Hirers of a robot-mounted grease dispenser open it by unscrewing its cartridge housing by hand, often in greasy gloves. Design the tube of that housing. Its ends are joined to other parts for good.

Heights from its lower end:
- Lower end: stands on a step in a steel ring, socket Ø58.1 and 13.3 deep, with an internal groove Ø58.6 from 4 to 6.
- Upper end at 270: carries a spring seat with a Ø56.1 pilot and a Ø57.4 flange.
- Sheet-steel cap: covers the top 11.9 mm, skirt Ø58.3 inside; it can be pressed inward by 0.45 mm.
- Inside: a Ø53.5 cartridge up to 230; above it a follower with a soft lip of Ø51.8 is drawn back.
- Axial pull 300 N through cap and ring. No internal pressure.
- Keep it light: it hangs on a robot's wrist.

250 a year.

The barrel carries no pressure, only a 300 N pull and a gripping hand, so a thin tube is enough. I take drawn S235 tube, Ø58 × 0.8 and 270 long, which needs only facing, grooving and knurling on a mandrel before zinc plating. Mild steel also lets the lower end be formed cold.

The Ø56.4 bore clears the cartridge by 1.45 mm a side.

At the bottom a 3 mm wide bead is rolled out 0.3 mm into the ring's groove once the tube stands in it. Near the top a groove 0.3 mm deep takes the cap's pressed skirt. The wall there is 0.5 mm, the thinnest place: 300 N over 89 mm² is 3.4 MPa.

The bead holds the pull, but it is round: with the bead alone, only friction would keep the tube from turning in its ring, which carries the housing's thread. A strong hand's twist, taken as 10 N m, is 345 N at the tube's surface, and friction can't be trusted with that. So I also bond the tube into the socket, degreased, with anaerobic retaining compound, and have the bead rolled while the compound is still wet, as rolling could crack a cured bond. The 0.05 mm gap a side suits it, and over the 1,880 mm² beside the bead it carries only 0.18 MPa, where such compounds hold several MPa. On zinc they cure slowly, so an activator goes on first.

For greasy gloves, four bands of diamond knurl, each 15 wide, follow at a pitch of 32.5 mm from 109 mm up. Their tips stand 0.3 mm proud, and the roots cut only 0.1 mm below the tube's surface, so the wall stays about 0.7 mm.

CAD program (FreeCAD, mm):

```python
"""Barrel. Four knurled bands give the hand its grip."""

import math
import FreeCAD as App
import Part
from FreeCAD import Vector

EDGE = 0.3
BAND_KNURL = (72, 12, 0.4)
BEAD_Z = 5
BEAD_W = 3
BEAD_DEPTH = 0.3  # the bead holds the pull; retaining compound in the ring's socket takes the twist
BARREL_D, BARREL_WALL, BARREL_L = 58, 0.8, 270
BAND_D, BAND_W, BAND_PITCH, BAND_FIRST, BANDS = 58.6, 15, 32.5, 109, 4  # the knurl raises the bands
BAND_STARTS = [BAND_FIRST + k * BAND_PITCH for k in range(BANDS)]
CAP_LAP = 11.9
CAP_FLARE_H = 3
CRIMP_DEPTH = 0.3
CRIMP_TOP = 6.5
CRIMP_RAMP = 1


def sin(degrees):
    return math.sin(math.radians(degrees))


def cos(degrees):
    return math.cos(math.radians(degrees))


def half_section(points):
    """A face in the XZ plane from (radius, z) corners, to be revolved about Z."""
    corners = [Vector(x, 0, z) for x, z in points]
    return Part.Face(Part.makePolygon(corners + corners[:1]))


def knurled(d, width, teeth, rows, depth):
    """A round from z = 0 up, covered with pyramids whose tips lie on the diameter d."""
    def node(i, j):
        r, turn = d / 2 - depth * ((i + j + 1) % 2), 180 * (i % (2 * teeth)) / teeth
        return Vector(r * cos(turn), r * sin(turn), width * j / rows)

    flanks = [[node(i, j), node(i + a, j), node(i, j + b)] for j in range(rows + 1) for i in range(1 - j % 2, 2 * teeth, 2)
              for a in (-1, 1) for b in (-1, 1) if 0 <= j + b <= rows]
    ends = [[node(i, j) for i in range(2 * teeth)] for j in (0, rows)]
    return Part.Solid(Part.Shell([Part.Face(Part.makePolygon(corners + corners[:1])) for corners in flanks + ends]))


def crimp_groove():
    """(radius, z) of the groove under the cap's skirt, from below."""
    r, rim = BARREL_D / 2, BARREL_L - CAP_LAP
    return [(r, rim + CAP_FLARE_H - CRIMP_RAMP), (r - CRIMP_DEPTH, rim + CAP_FLARE_H), (r - CRIMP_DEPTH, rim + CRIMP_TOP), (r, rim + CRIMP_TOP + CRIMP_RAMP)]


def bead(r):
    """(radius, z) of the bead on a wall of radius r, from below."""
    return [(r, BEAD_Z - BEAD_W / 2), (r + BEAD_DEPTH, BEAD_Z - BEAD_W / 2 + CRIMP_RAMP), (r + BEAD_DEPTH, BEAD_Z + BEAD_W / 2 - CRIMP_RAMP), (r, BEAD_Z + BEAD_W / 2)]


def barrel_section(outside=(), inside=()):
    """Half section of the tube, with further corners on its outside and its inside."""
    r, bore = BARREL_D / 2, BARREL_D / 2 - BARREL_WALL
    return half_section([(bore, 0), (r - EDGE, 0), (r, EDGE), *outside, *crimp_groove(), (r, BARREL_L - EDGE), (r - EDGE, BARREL_L), (bore, BARREL_L), *inside])


r, bed = BARREL_D / 2, (BARREL_D - BARREL_WALL) / 2
beds = [corner for z in BAND_STARTS for corner in ((r, z), (bed, z), (bed, z + BAND_W), (r, z + BAND_W))]
band = knurled(BAND_D, BAND_W, *BAND_KNURL)
band = band.cut(Part.makeCylinder(bed, BAND_W + 2, Vector(0, 0, -1)))
barrel = barrel_section(bead(r) + beds, bead(r - BARREL_WALL)[::-1]).revolve(Vector(0, 0, 0), Vector(0, 0, 1), 360)
barrel = barrel.fuse([band.translated(Vector(0, 0, z)) for z in BAND_STARTS])

result = barrel
Part.show(result)
```
